To know how far it has travelled, a car wash gantry counts the slots of a disc on an idle wheel's axle, and this part holds the inductive sensor that sees them. Measured from the axle's centre, the sensor's axis lies 42 mm up, parallel to the axle, and the steel deck's underside 68 mm up; the sensor is an M18 barrel 50 mm long, locked by two nuts 24 mm across flats. It carries no load but shaking and the pull of a cable, stands in spray under the foot, and is needed 300 times a year.

Only position and stiffness count here, because a shift of the sensor would spoil its gap to the disc. A flat tab of S235, 6 mm thick, is laser cut and welded on edge to the deck's underside. It is then galvanised and painted with the foot, so it needs no screws of its own.

The hole is 18.5 mm, 42 mm above the axle. The M18 barrel slides through it, and its two nuts set the gap. At the hole the tab is about 60 mm wide, which gives the nuts, 28 mm over their corners, a full seat. From 44 mm at its lower edge it widens to 80 mm at the deck, for a longer weld against shaking. The lower edge ends 20 mm above the axle's centre, with 10 mm corner radii.

The part in CadQuery (millimetres):

```python
"""Sensor plate. About the left rear axle: holds the counting sensor."""

import cadquery as cq

SOLE_T = 5
WEB_H = 15
HEAD_H = 12
RAIL_TOP = SOLE_T + WEB_H + HEAD_H
DECK_Z = 160
DECK_T = 5
UNDER_DECK = DECK_Z - DECK_T
TREAD_D = 110
AXLE_Z = RAIL_TOP + TREAD_D / 2
TORQUE_T = 6
COUNT_R = 42
SENSOR_HOLE = 18.5

top = UNDER_DECK - AXLE_Z
plate = (
    cq.Workplane("YZ")
    .polyline([(-22, COUNT_R - 22), (22, COUNT_R - 22), (40, top), (-40, top)])
    .close()
    .moveTo(0, COUNT_R)
    .circle(SENSOR_HOLE / 2)
    .extrude(TORQUE_T / 2, both=True)
    .edges("|X")
    .edges("<Z")
    .fillet(10)
)

result = plate
```
